- Holds a tilting camera housing in a thin floating bracket.
- Datum: tilt axis along x; y aft, z up.
- Housing: 16 mm wide, with 3.4 mm round pads ending at x = ±8.2 and its rear rim at y = 1.8. It turns nose up from 0 to 30° and must be stopped at both ends.
- Tilt screws: M1.4, one from each side, with spring washers 3 mm across.
- Bracket: 0.8 mm aluminium, underside at z = 2. Its legs span x = 9.7 to 12.2 on both sides and are open to the front.
- Behind, an arch joins the legs. Its front edge runs from y = 9.7 at x = ±4 to 9.2 at the legs, with a round eye between that reaches forward to 8.9. Its rear edge runs from 14.0 in the middle to 11.4 at x = ±12.2.
- Load: a 5 g camera set at 50 g, about 2.5 N.
- No glue or extra screws. 4,000 a year.

Both pivot holes must line up, so the two cheeks are one nylon moulding joined by a cross bar behind the camera. Nylon also bears the flexing of a snap.

Each cheek has two 1 mm jaws with a 0.76 mm gap, which grip the 0.8 mm leg without play. The cradle slides back until two fingers meet the arch's front edge. Under the arch, an arm on each side carries a 0.45 mm barb that catches behind it. The arm is 1 mm thick and 5.1 mm long to the barb, so it is strained 1.5 × 1 × 0.45 / 5.1² = 2.6% once, at assembly.

The cheeks are 1.4 mm thick, and the screws clamp them against the housing's pads through 1.6 mm holes. Inside each cheek a lug has two faces, 30° apart, for the housing's rear rim. They stop the tilt at both ends.

CAD program (OpenSCAD, mm):

```openscad
// Camera cradle. Carries the tilt pivot, about which it is drawn. It slides back along the bracket's legs and snaps onto the arch

$fn = 96;

PRESS = 0.02;
MOULDED_PLAY = 0.2;
EDGE = 0.1;
DRAFT = 1;
BRACKET_Z = 22.8;
BRACKET_T = 0.8;
LEG_IN = 9.7;
LEG_OUT = 12.2;
ARCH_OUT = -22.8;
ARCH_CROWN = -20.1;
ARCH_IN = -25;
ARCH_THROAT = -24.1;
PIVOT_Y = -34.2;
PIVOT_Z = 20.8;
TILT_MAX = 30;
HOUSING_BACK = 1.8;
PIVOT_PAD_X = 8.2;
PIVOT_HOLE_D = 1.6;

// lug that the housing's rear rim meets at both ends of the tilt
STOP_X = 7;
STOP_ARM = 3.8;
STOP_BACK = 3.8;
STOP_RELIEF_R = 2.4;

// cradle: each cheek has two jaws on a leg of the bracket
CHEEK_R = 2;
JAW_FROM = 1.9;
JAW_TO = 7.2;
JAW_X = 11.3;
JAW_T = 1;

// its fingers stop on the arch, its barbs catch behind it
BAR_T = 1.3;
FINGER_X = 6.4;
FINGER_W = 1.2;
BARB = 0.45;
BARB_L = 1.4;

CHEEK_X = LEG_IN - MOULDED_PLAY / 2;
JAW_LOW = BRACKET_Z - PIVOT_Z;
JAW_HIGH = BRACKET_Z - PIVOT_Z + BRACKET_T - 2 * PRESS;

low = JAW_LOW - JAW_T;
high = JAW_HIGH + JAW_T;
stop = ARCH_THROAT + (ARCH_IN - ARCH_THROAT) * FINGER_X / LEG_IN - PIVOT_Y;
catch = ARCH_CROWN + (ARCH_OUT - ARCH_CROWN) * PIVOT_PAD_X / LEG_OUT - PIVOT_Y + PRESS;

back = [[HOUSING_BACK, -STOP_ARM, 0], [STOP_BACK, -STOP_ARM, 0], [JAW_TO, low, 0]];
arm = [
    [catch + BARB_L, low, 0],
    [catch + BARB_L, JAW_LOW - EDGE, 0],
    [catch + 0.2, JAW_LOW + BARB, 0],
    [catch, JAW_LOW + BARB, 0],
    [catch, JAW_LOW, 0],
    [JAW_TO, JAW_LOW, 0.4]
];

function xy(p) = [p[0], p[1]];
function unit(v) = v / norm(v);

// The points of an arc of radius r that rounds the corner p.
function arc(before, p, after, r) =
    let (
        a = unit(before - p),
        b = unit(after - p),
        half = acos(a * b) / 2,
        centre = p + unit(a + b) * r / sin(half),
        start = p + a * r / tan(half) - centre,
        from = atan2(start[1], start[0]),
        sweep = -sign(cross(a, b)) * (180 - 2 * half),
        steps = ceil($fn * abs(sweep) / 360)
    )
    [for (i = [0:steps]) centre + r * [cos(from + sweep * i / steps), sin(from + sweep * i / steps)]];

// A face from corners [x, y, radius].
module rounded(corners) {
    n = len(corners);
    polygon([
        for (i = [0:n - 1])
            each corners[i][2] == 0
                ? [xy(corners[i])]
                : arc(xy(corners[(i + n - 1) % n]), xy(corners[i]), xy(corners[(i + 1) % n]), corners[i][2])
    ]);
}

// Extrudes a side view, drawn in y and z, to x on both sides.
module across(x) {
    rotate([90, 0, 90])
        linear_extrude(height = 2 * x, center = true)
            children();
}

// The room inside the cradle: a lead-in at the mouth, and draft both ways from the cross bar.
module cradle_room(half) {
    lean = tan(DRAFT);
    far = 3 * JAW_TO;
    mouth = 0.5 - CHEEK_R;
    side = [
        [half + 0.4, -far],
        [half + 0.4, -CHEEK_R - 0.1],
        [half - lean * mouth, mouth],
        [half - lean * JAW_TO, JAW_TO],
        [half + lean * (far - 2 * JAW_TO), far]
    ];
    linear_extrude(height = 4 * STOP_ARM, center = true)
        polygon(concat(side, [for (i = [len(side) - 1:-1:0]) [-side[i][0], side[i][1]]]));
}

// cheeks and snap arms
module cheeks() {
    across(CHEEK_X)
        difference() {
            rounded(concat(
                [[-CHEEK_R, CHEEK_R - 0.7, CHEEK_R], [-CHEEK_R, 0.7 - CHEEK_R, CHEEK_R]],
                back,
                arm,
                [[JAW_TO, high, 0], [JAW_FROM, high, 0]]
            ));
            circle(d = PIVOT_HOLE_D);
        }
}

// jaws, with a lead-in for the leg
module jaws() {
    across(JAW_X)
        for (jaw = [[JAW_LOW, -1], [JAW_HIGH, 1]])
            polygon([
                for (p = [[JAW_FROM, 0], [JAW_TO - 0.6, 0], [JAW_TO, 0.3], [JAW_TO, JAW_T], [JAW_FROM, JAW_T]])
                    [p[0], jaw[0] + jaw[1] * p[1]]
            ]);
}

// stop lugs
module stop_lugs() {
    across(PIVOT_PAD_X)
        difference() {
            rounded(concat(back, [
                [JAW_TO, high, 0],
                [HOUSING_BACK / cos(TILT_MAX) + high * tan(TILT_MAX), high, 0],
                [HOUSING_BACK, -HOUSING_BACK * tan(TILT_MAX / 2), 0]
            ]));
            circle(r = STOP_RELIEF_R);
        }
}

// cross bar and fingers
module cross_bar() {
    translate([0, JAW_TO - BAR_T, low])
        linear_extrude(height = high - low) {
            translate([-STOP_X, 0])
                square([2 * STOP_X, BAR_T]);
            for (x = [-FINGER_X, FINGER_X - FINGER_W])
                translate([x, 0])
                    square([FINGER_W, stop - JAW_TO + BAR_T]);
        }
}

union() {
    difference() {
        union() {
            cheeks();
            jaws();
        }
        cradle_room(PIVOT_PAD_X);
    }
    difference() {
        stop_lugs();
        cradle_room(STOP_X);
    }
    cross_bar();
}
```
